A hand-held teach pendant hangs on the side wall of a robot cell and is taken off and put back many times a day.

1. The pendant weighs 1.0 kg. Its back stands 12 mm off the wall on feet.
2. In its back is a slot 72 mm wide and 4 mm thick. The slot's line starts at the wall, rises away from it at 35° to the vertical, and ends 63 mm up that line.
3. The wall is 1.5 mm steel, painted with the part in place.
4. The pendant must not rattle or swing off when the cell is pushed along.
5. Allow for a careless downward pull of 100 N at the hook's tip.
6. Hands brush past it, so it has no sharp edges.
7. One hook a cell, 100 a year.

The slot's slope does the holding. On a tongue that leans out 35°, the pendant's weight draws it down and in against the wall, with about 9.8 / tan 35° = 14 N before friction. No latch or spring is needed.

I laser-cut a strip of 3 mm DC01, 70 mm wide, and fold it once with a 3 mm inner radius. That leaves 1 mm of play at each side of the slot and 1 mm in its thickness. The tongue is 60 mm long, so it stops 3 mm short of the slot's end and the pendant settles on its feet.

Below the fold a flat foot, 40 x 70 mm, is welded to the thin wall and spreads the load.

A pull of 100 N at the tip acts 34.4 mm out from the fold: 3,440 N mm over 70 x 3² / 6 = 105 mm³ is 33 MPa. The blank is tumbled to take off its sharp edges and powder-coated with the wall. Tumbling rounds an edge by only a few tenths of a millimetre, though, and with the pendant off, the tongue's two top corners stand 34 mm out from the wall where hands brush past. Square corners would still be sharp there, so both are cut to a 10 mm radius in the blank.

The part in build123d (millimetres):

```python
"""Pendant hook."""

from math import atan2, cos, degrees, radians, sin
from build123d import *

HOOK_W = 70


def polar(r, angle):
    return r * cos(radians(angle)), r * sin(radians(angle))


def turns(path):
    """The angle through which a path turns at each inner point; positive to the left."""
    headings = [degrees(atan2(b[1] - a[1], b[0] - a[0])) for a, b in zip(path, path[1:])]
    return [(b - a + 180) % 360 - 180 for a, b in zip(headings, headings[1:])]


def bent_strip(path, thickness, plane):
    """The section of sheet that lies to the left of the path."""
    points, angles = [Vector(x, y) for x, y, _ in path], turns(path)
    lefts = [Vector(0, 0, 1).cross(b - a).normalized() for a, b in zip(points, points[1:])]
    mitres = [lefts[0], *[(a + b) / (1 + a.dot(b)) for a, b in zip(lefts, lefts[1:])], lefts[-1]]
    inner = [p + m * thickness for p, m in zip(points, mitres)]
    with BuildSketch(plane) as sketch:
        with BuildLine():
            Polyline(points + inner[::-1], close=True)
        make_face()
        for k, angle in enumerate(angles, 1):
            for corner, outside in ((points[k], angle > 0), (inner[k], angle < 0)):
                fillet(sketch.vertices().sort_by_distance(corner)[0], path[k][2] + thickness * outside)
    return sketch.sketch


HOOK_T, HOOK_L, HOOK_LEAN, HOOK_CORNER = 3, 60, 35, 10  # a slanting tongue, down which the pendant slides against the wall
HOOK_PATH = [(0, -40, 0), (0, 0, HOOK_T), (*polar(HOOK_L, 90 + HOOK_LEAN), 0)]

with BuildPart() as hook:
    extrude(bent_strip(HOOK_PATH, HOOK_T, Plane.XY), amount=HOOK_W, dir=(0, 0, 1))
    fillet(hook.edges().group_by(Axis.Y)[-2], HOOK_CORNER)  # the tongue's two top corners, which hands brush past

result = hook.part
```
